This piece joins a folding rotor arm to a drone's frame at the rear left corner and, turned over, at the front left. Datum: x outward on the arm's axis, y to the left seen from above, z up from mid-height.

- Frame plates at z ±35, each with M5 screws at (-7, 30), (-7, -29), (-62, 28) and (-24, -23), and 5 mm pins at (-18, 16) and (-15, -10) that enter by 7 mm.
- The frame's beam fills everything beyond the upright plane x + y = -72.5.
- The arm's hinge has a 50 mm spigot that reaches from x 20 to -28. Four radial M5 screws hold it at x 9, at 21° from +y toward +z and every 90° from there.
- A 3 mm pin at (20, -26.1, -10.0) sets the hinge's roll.
- A folded arm's cradle bolts on with two M5 at (-81.7, 26.2), z ±25, square to the plane x - y = -107.9.
- Leads pass from beam to arm.
- Bending: 260 N m at x 20.
- 600 a year.

All the plate holes lie on two parallel faces, so the plan can be an extruded profile, sawn into slices 70 mm high. It is 6061-T6, anodised. One form serves both left corners because its holes repeat on the upper and lower faces.

The bending goes into the spigot's seat. Over 48 mm, 260 N m is a couple of at least 5.4 kN, so the seat is a closed 50 mm bore inside a 62 mm boss, with 6 mm of wall for the radial screws. Boss and seat are cut in one set-up, which keeps them true to each other. Behind the spigot the bore narrows to 42 mm for the leads and opens toward the beam.

Metal stays round the bore, the plate screws and the cradle's bolts. The side toward the beam is cut away for lightness, down to a 4 mm wall at the front face, and the profile has a chamber between the bore and the outer side.

The part in build123d (millimetres):

```python
"""Left corner block."""

import math
from typing import NamedTuple
from build123d import *

FOLD_ROLL = 21
FRAME_H, PLATE_T = 70, 3
BEAM_OUT = 175
BEAM_GAP = 0.5  # pins and screws locate cross members and corner blocks, so they stand off the beams' raw faces
ROOT_R, ROOT_BACK_Y, ROOT_BACK_X = 320, 150, 205
ROOT_BOSS_D, ROOT_BOSS_L, ROOT_SCREW_X = 62, 20, 9
ROOT_SCREWS = ((-7, -30), (-7, 29), (-62, -28), (-24, 23))
ROOT_PINS, FRAME_PIN = ((-18, -16), (-15, 10)), (5, 10)  # spring pins take the shear between the plates and the blocks and beams
CLOCK_PIN, CLOCK_R = (3, 8), 28  # a spring pin sets the roll of each fold
SPIGOT_D = 50
SPIGOT_L = 48
CABLE_WAY_D = 42
CRADLE_SCREW = (187, 25)
PITCH = {3: 0.5, 4: 0.7, 5: 0.8, 6: 1, 12: 1.5}
CLEARANCE = {3: 3.4, 4: 4.5, 5: 5.5, 6: 6.6}
UP = (0, 0, 1)
CUT = Mode.SUBTRACT
SIDES = (1, -1)


def plane(axis, at=0):
    """The sketch plane square to an axis: X has (y, z), Y has (x, z), Z has (x, y)."""
    return {"X": Plane.YZ.offset(at), "Y": Plane.XZ.offset(-at), "Z": Plane.XY.offset(at)}[axis]


def outline(points, on=Plane.XY):
    """A polygon; a third number rounds that corner."""
    clockwise = sum(a[0] * b[1] - a[1] * b[0] for a, b in zip(points, points[1:] + points[:1])) < 0
    with BuildSketch(on) as sketch:
        Polygon(*[p[:2] for p in (points[::-1] if clockwise else points)], align=None)
        for u, v, r in (p for p in points if len(p) > 2 and p[2]):
            fillet(sketch.vertices().sort_by_distance((u, v, 0))[0], r)
    return sketch.sketch


def polar(r, angle):
    return r * math.cos(math.radians(angle)), r * math.sin(math.radians(angle))


def slab(shape, axis, start, end, mode=Mode.ADD, draft=0):
    """Extrudes corner points, or a flat sketch, along an axis; with draft it narrows toward the end."""
    sketch = outline(shape) if isinstance(shape, list) else shape
    faces = [face if face.normal_at().Z > 0 else -face for face in sketch.faces()]
    solid = extrude(faces, abs(end - start), dir=UP, taper=draft, mode=Mode.PRIVATE)
    if (end > start) == (axis == "Y"):
        solid = solid.mirror(Plane.XY)
    return add(plane(axis, start) * solid, mode=mode)


def turned(points, axis="Z", mode=Mode.ADD):
    """Revolves (radius, height) corners about X or Z."""
    if axis == "Z":
        return revolve(outline(points, Plane.XZ).faces(), Axis.Z, mode=mode)
    return revolve(outline([(p[1], p[0], *p[2:]) for p in points]).faces(), Axis.X, mode=mode)


class Bore(NamedTuple):
    """A drilled hole of diameter d. A tapped one has the size of its screw for the length of its thread."""

    at: tuple
    along: tuple
    d: float
    depth: float
    tap: int = 0
    thread: float = 0
    reamed: bool = False
    pointed: bool = False


def clear(at, along, m, depth):
    return Bore(at, along, CLEARANCE[m], depth)


def tapped(at, along, m, depth, blind=False):
    return Bore(at, along, round(m - PITCH[m], 1), depth + 3 * PITCH[m] * blind, m, depth)


def drill(bores):
    cutters = []
    for b in bores:
        mouth = Plane(Vector(b.at) - Vector(b.along) * 0.5, z_dir=b.along)
        if b.tap:
            cutters.append(Solid.make_cylinder(b.tap / 2, b.thread + 0.5, mouth))
        if b.depth > b.thread:
            cutters.append(Solid.make_cylinder(b.d / 2, b.depth + 0.5, mouth))
        if b.pointed:
            cutters.append(Solid.make_cone(b.d / 2, 0, 0.3 * b.d, mouth.offset(b.depth + 0.5)))
    add(cutters, mode=CUT)


def turned_by(place, point):
    return (place * Pos(*point)).position


ROOT_PLACE = Rot(0, 0, 45) * Pos(ROOT_R, 0, 0)
ROOT_SUM = ROOT_R * math.sqrt(2)  # x + y on the face of a corner block
ROOT_SHIFT = (ROOT_SUM - ROOT_BACK_X - ROOT_BACK_Y) / 2
WING = [(ROOT_BACK_X, ROOT_BACK_Y), (ROOT_BACK_X + ROOT_SHIFT, ROOT_BACK_Y + ROOT_SHIFT), (BEAM_OUT, ROOT_SUM - BEAM_OUT)]


def in_root(x, y):
    """A point of the plan, as the rear right corner block has it."""
    return tuple(turned_by(ROOT_PLACE.inverse(), (x, y, 0)))[:2]


ROOT_PLATE_HOLES = [tapped((x, y, s * FRAME_H / 2), (0, 0, -s), 5, 10, True) for x, y in ROOT_SCREWS for s in SIDES]
ROOT_CRADLE_HOLES = [tapped((*in_root(CRADLE_SCREW[0], ROOT_BACK_Y), s * CRADLE_SCREW[1]), (*polar(1, 45), 0), 5, 7, True) for s in SIDES]
ROOT_RADIAL_HOLES = [clear((ROOT_SCREW_X, *polar(ROOT_BOSS_D / 2, a)), (0, *polar(-1, a)), 5, 7) for a in range(-FOLD_ROLL, 360 - FOLD_ROLL, 90)]
ROOT_PIN_HOLES = [Bore((x, y, s * FRAME_H / 2), (0, 0, -s), FRAME_PIN[0], FRAME_PIN[1] - PLATE_T + 0.5, pointed=True) for x, y in ROOT_PINS for s in SIDES]
ROOT_CLOCK_HOLE = Bore((ROOT_BOSS_L, *polar(CLOCK_R, -FOLD_ROLL)), (-1, 0, 0), CLOCK_PIN[0], CLOCK_PIN[1] / 2 + 0.5, pointed=True)
BLOCK_HOLES = [*ROOT_PLATE_HOLES, *ROOT_CRADLE_HOLES, *ROOT_RADIAL_HOLES, *ROOT_PIN_HOLES, ROOT_CLOCK_HOLE]
BLOCK_IN, SPIGOT_SEAT = BEAM_OUT + BEAM_GAP, ROOT_BOSS_L - SPIGOT_L - 0.5
BLOCK_TIP, BLOCK_BACK, CABLE_WAY_END = in_root(BLOCK_IN, ROOT_SUM - BLOCK_IN)[1], SPIGOT_SEAT - 2.5, SPIGOT_SEAT - 12.5
BLOCK_PLAN = [*[in_root(*p) for p in [(BLOCK_IN, ROOT_BACK_Y), *WING[:2]]], (0, BLOCK_TIP), (-4, BLOCK_TIP - 4), (-4, 36, 8.5), (BLOCK_BACK, 31, 4), (BLOCK_BACK, -21, 8.5), (-72, -21, 8.5),
              in_root(BLOCK_IN, ROOT_BACK_Y + 8)]
BLOCK_VOID = [(-55, -36, 2), (-14, -36, 2), (-14, -28, 2), (-32, -28, 2), (-36, -24, 2), (-55, -24, 2)]  # a chamber of the profile


def make_right_corner_block():
    """x runs outward along the arm. Turned over, it serves the front right corner."""
    with BuildPart() as block:
        slab(BLOCK_PLAN, "Z", -FRAME_H / 2, FRAME_H / 2)
        slab(BLOCK_VOID, "Z", -FRAME_H / 2, FRAME_H / 2, CUT)
        turned([(0, 0), (ROOT_BOSS_D / 2, 0), (ROOT_BOSS_D / 2, ROOT_BOSS_L), (0, ROOT_BOSS_L)], "X")
        r = SPIGOT_D / 2
        turned([(0, CABLE_WAY_END), (CABLE_WAY_D / 2, CABLE_WAY_END), (CABLE_WAY_D / 2, SPIGOT_SEAT), (r, SPIGOT_SEAT), (r, ROOT_BOSS_L - 0.5), (r + 0.5, ROOT_BOSS_L), (0, ROOT_BOSS_L)], "X", CUT)
        drill(BLOCK_HOLES)
    return block.part


result = mirror(make_right_corner_block(), Plane.XZ)
```
